An artificial hand plugs into a metal socket ring inside a forearm tube and can be turned there to any angle. This part closes the ring's rear and holds the fixed half of a coaxial connector exactly on the turning axis.

Datum: the ring's rear face and axis. The ring has a 36.5 mm bore and two M3 threads in its rear face, opposite each other at 21.5 mm radius. The surrounding tube has a 52 mm bore. The connector has a 12 mm barrel, 4.5 mm long, between its contact pin in front and a 16 mm flange behind. Two release prongs, 2.6 mm thick, slide through lengthwise at 9.6 mm radius, on a line turned 23° clockwise from the threads, seen from behind. They must never rub or jam.

Loads are the push and pull of plugging in and, with the hand off, a thumb's push on the release, whose prongs then stop with the thicker legs behind them on this part. It is dry inside the tube. We need 30 a year.

What matters is that the connector stands on the wrist's axis, or its pin would be bent round at every turn. So a pilot, 36.46 mm across and 1.5 mm long, centres the disc in the ring's 36.5 mm bore. Pilot and 12.1 mm connector bore are turned in one chucking, which makes them concentric.

The plate behind the pilot is 3 mm thick. Together they make 4.5 mm, the length of the connector's barrel, so its flange rests on the rear face. There it takes the pull of unplugging, but plugging in pushes it off the disc. So the barrel is bedded in soft polyurethane, which holds it and lets the pin follow the hand's half: on about 150 mm², a push of 30 N makes 0.2 MPa. ABS is stiff enough for plugging forces, light, and insulates round the contacts. A thumb's 100 N on the release puts 50 N on each side, 8 mm inside the ring's bore. Carried by a strip only 10 mm wide and 4.5 mm thick, that makes 12 MPa, of the 40 or so that ABS bears.

At 50.6 mm across, the plate leaves 0.7 mm to the tube all round and still carries the heads of both M3 screws. Their holes are 3.4 mm, so the pilot does the centring and not the screws. The prongs get 3 mm holes, with 0.2 mm of play on each side and 2 mm of wall left to the connector's bore.

The model, in CadQuery:

```python
"""Connector disc. Its pilot centres it in the socket's bore.

Z runs to the rear from the pilot's front face, so the ring's rear face lies at z = 1.5. The prongs' holes lie along X.
"""

import math
import cadquery as cq

RUN = 0.04
EDGE = 0.3
CLEAR = {2: 2.4, 3: 3.4, 4: 4.5}  # clearance holes for metric screws


def toward(start, length, angle):
    return start[0] + length * math.cos(math.radians(angle)), start[1] + length * math.sin(math.radians(angle))


COAX_D = 12
SOCKET_BORE = 36.5
PRONG_R = 9.6
PRONG_HOLE = 3
DISC_T, DISC_PILOT, DISC_SCREWS = 3, 1.5, [toward((0, 0), 21.5, a) for a in (23, 203)]
DISC_D = 50.6

pilot = (
    cq.Workplane("XY")
    .circle((SOCKET_BORE - RUN) / 2)
    .extrude(DISC_PILOT)
    .faces("<Z")
    .edges()
    .chamfer(EDGE)
)

disc = (
    cq.Workplane("XY", origin=(0, 0, DISC_PILOT))
    .circle(DISC_D / 2)
    .extrude(DISC_T)
    .edges("%CIRCLE")
    .chamfer(EDGE)
    .union(pilot)
)

# The coax bore, chamfered at both ends
disc = (
    disc.faces(">Z")
    .workplane(origin=(0, 0, 0))
    .hole(COAX_D + 0.1)
    .edges(cq.selectors.RadiusNthSelector(0))
    .chamfer(EDGE)
)

# Screw and prong holes
disc = (
    disc.faces(">Z")
    .workplane(origin=(0, 0, 0))
    .pushPoints(DISC_SCREWS)
    .hole(CLEAR[3])
    .faces(">Z")
    .workplane(origin=(0, 0, 0))
    .pushPoints([(PRONG_R, 0), (-PRONG_R, 0)])
    .hole(PRONG_HOLE)
)

result = disc
```
